Main winding of a four-pole alternator: 400/230 V, 50 Hz, 318 A a phase, in star, with many single-phase loads.

- Flux per pole is 0.052 Wb.
- Core: bore 300 mm, 380 mm long, 48 slots. Each slot is 10.6 mm wide and 34 mm deep, from radius 152 mm, with a mouth of 3 mm.
- In the slot, paper takes 0.3 mm at the walls, the floor and between two layers; a wedge takes 1.5 mm at the mouth.
- Beside the core, slot liners and a small second winding take the first 12 mm.
- A rotor of 296 mm is pushed in from one end.
- A fan turns 115 mm from one face of the core. Cooling air needs the space outside radius 227 mm.
- Class H heat; short circuits of 3.2 kA.
- 400 sets a year.

**Turns.** I take 24 in series for each phase: 4.44 x 50 x 24 x 0.83 x 0.052 Wb = 230 V. The factor 0.83 includes a coil pitch of two thirds. That pitch cancels the third harmonic, which single-phase loads would otherwise find in the neutral, and it shortens the end turns.

**Copper.** Four parallel paths carry 80 A each, with twelve conductors in a slot. Two layers of 10 x 16 mm give each conductor 27 mm² of room. About half of that is copper, so it runs at 6 A/mm². One round wire of 13 mm² would be 4 mm thick and not pass the 3 mm mouth, so each conductor is a bundle of thin enamelled wires. Coils are wound, laid in and impregnated.

**End turns.** They run straight for 12 mm, then form a ring to 75 mm from the core, 40 mm short of the fan. Its inside radius of 151.5 mm lets the rotor pass with 3.5 mm; its outside, 207 mm, leaves the air its way.

The part in build123d (millimetres):

```python
"""Stator winding."""

import math
from functools import cache
from build123d import *

X, Y, Z = Vector(1, 0, 0), Vector(0, 1, 0), Vector(0, 0, 1)
STATOR_BORE = 300
CORE = (-650, -270)
STATOR_SLOTS = 48
STATOR_SLOT = (34, 10.6)
OVERHANG = 75
SLOT_LINER = 0.3
SLOT_WEDGE = 1.5
END_TURNS_R = STATOR_BORE / 2 + 57
SLOT_FLOOR = STATOR_BORE / 2 + 2 + STATOR_SLOT[0]


def outline(*points):
    """A face through (u, v) points; (u, v, radius) rounds that corner."""
    spots, corners, edges = [Vector(*p[:2]) for p in points], [], []
    for k, (point, spot) in enumerate(zip(points, spots)):
        if len(point) < 3 or not point[2]:
            corners.append([spot])
            continue
        back, on = ((spots[(k + step) % len(spots)] - spot).normalized() for step in (-1, 1))
        half, r = math.acos(back.dot(on)) / 2, point[2]
        corners.append([spot + back * (r / math.tan(half)), spot + (back + on).normalized() * (r / math.sin(half) - r), spot + on * (r / math.tan(half))])
    for here, following in zip(corners, corners[1:] + corners[:1]):
        if len(here) == 3:
            edges.append(Edge.make_three_point_arc(*here))
        if (following[0] - here[-1]).length > 1e-6:
            edges.append(Edge.make_line(here[-1], following[0]))
    return [Face(Wire(edges))]


def rect(u0, u1, v0, v1, r=0):
    return outline((u0, v0, r), (u1, v0, r), (u1, v1, r), (u0, v1, r))


def around(sketch, count, start=0):
    return [face.rotate(Axis.Z, start + 360 * k / count) for k in range(count) for face in sketch]


def pad(sketch, axis, start, end, mode=Mode.ADD, at=Location(), draft=0):
    """Extrudes a sketch along X, Y or Z from start to end; at places the feature."""
    plane = Plane.YZ if axis == X else Plane.XZ if axis == Y else Plane.XY
    place = at * Pos(axis * start) * plane.location
    faces, way = [face.moved(place) for face in sketch], way_in(at, axis) * math.copysign(1, end - start)
    if draft:
        faces = [face if face.normal_at().dot(way) > 0 else -face for face in faces]
    extrude(faces, amount=abs(end - start), dir=way, taper=draft, mode=mode)


def turned(profile, axis=Z, centre=(0, 0, 0), mode=Mode.ADD):
    """Revolves (radius, height) points about an axis through centre."""
    radial = Y if axis == X else X
    plane = Plane(centre, x_dir=radial, z_dir=radial.cross(axis))
    revolve(outline(*profile)[0].moved(plane.location), Axis(centre, axis), mode=mode)


def point_in(frame, point):
    return (frame * Pos(Vector(point))).position


def way_in(frame, way):
    return point_in(frame, way) - frame.position


def slots(start, size, count, inset=0):
    return around(rect(start + inset, start + size[0] - inset, inset - size[1] / 2, size[1] / 2 - inset), count)


def end_turns(r0, r1, stack, gap, reach):
    for y, s in zip(stack, (-1, 1)):
        turned([(r0, y + s * gap), (r1, y + s * gap), (r1, y + s * reach, (r1 - r0) / 3), (r0, y + s * reach, (r1 - r0) / 3)], Y)


def coil_sides():
    """The two layers in every slot, within their insulation."""
    deep, wide = (STATOR_SLOT[0] - SLOT_WEDGE) / 2 - SLOT_LINER, STATOR_SLOT[1] - 2 * SLOT_LINER
    return [face for layer in (1, 2) for face in slots(SLOT_FLOOR - layer * (deep + SLOT_LINER), (deep, wide), STATOR_SLOTS)]


@cache
def make_stator_winding():
    with BuildPart() as winding:  # four poles, 2/3 pitch, 12 conductors a slot, four paths
        pad(coil_sides(), Y, CORE[0] - 12, CORE[1] + 12)
        end_turns(STATOR_BORE / 2 + 1.5, END_TURNS_R, CORE, 12, OVERHANG)
    return winding.part


result = make_stator_winding()
```
